Seal the seam between a drone's lower shell and its upper covers against drips from above. The space below is vented, so there is no pressure to hold.

The covers are screwed down to a fixed gap of 1 mm. Both are printed plastic, so the gap varies by a few tenths. The land is 4 mm wide, measured inward from the seam's edge. Right half of that edge, as x, y and corner radius in mm, from nose to tail: (27, −119.5, 14), (47, −108, 24), (61, −78, 24), (61, 94, 16), (55, 109, 9). The left half mirrors it. The lower shell's land is notched for the four arms and the tail panel, whose tops lie flush with it and carry the seal there. The panel is only 3 thick, inward from the same edge.

The covers come off for service and go back on the same seal. 200 a year.

With drips to stop and no pressure, a soft seal that needs little force is enough. Closed-cell foam doesn't soak up water, and light covers can squeeze it without bowing.

The sheet is 1.5 thick and is pressed by a third of its height, to 1. If the printed faces leave the gap 0.3 too wide, it is still squeezed by 0.2.

It is one closed ring, so there are no butt joints to leak. The outer edge lies 0.5 inside the seam, which keeps the foam out of sight when it spreads. The inner edge ends with the land, so the ring is 3.5 wide. On the tail panel 2.5 of that is squeezed and the inner 1 hangs free, which is still enough for drips. A laser cuts it from flat sheet without a die.

The part in CadQuery (millimetres):

```python
"""Gasket. It keeps drips out from above; below it the fuselage is vented"""

import math
import cadquery as cq

SEAM = ((27, -119.5, 14), (47, -108, 24), (61, -78, 24), (61, 94, 16), (55, 109, 9))
RIM = 4
GASKET_T = 1.5


def corner(a, b, c, radius):
    """Start, middle and end of the arc that rounds the corner b."""
    u, v = (b - a).normalized(), (c - b).normalized()
    half = u.getAngle(v) / 2
    reach = radius * math.tan(half)
    return b - u * reach, b + (v - u).normalized() * (radius * (1 / math.cos(half) - 1)), b + v * reach


def rounded(corners):
    """A closed outline through corners (x, y, radius)."""
    spots = [cq.Vector(c[0], c[1]) for c in corners]
    turns = [corner(spots[k - 1], spots[k], spots[(k + 1) % len(spots)], c[2])
             for k, c in enumerate(corners)]
    last = turns[-1][-1]
    outline = cq.Workplane("XY").moveTo(last.x, last.y)
    for start, middle, end in turns:
        outline = outline.lineTo(start.x, start.y).threePointArc((middle.x, middle.y), (end.x, end.y))
    return outline.close()


def whole(half):
    """Both halves of an outline."""
    return [*half, *((-c[0], *c[1:]) for c in reversed(half) if c[0])]


def plan(half, inset):
    """A symmetric outline, drawn in all round by inset."""
    return rounded(whole(half)).offset2D(-inset)


gasket = plan(SEAM, 0.5).extrude(GASKET_T).cut(plan(SEAM, RIM).extrude(GASKET_T))

result = gasket
```
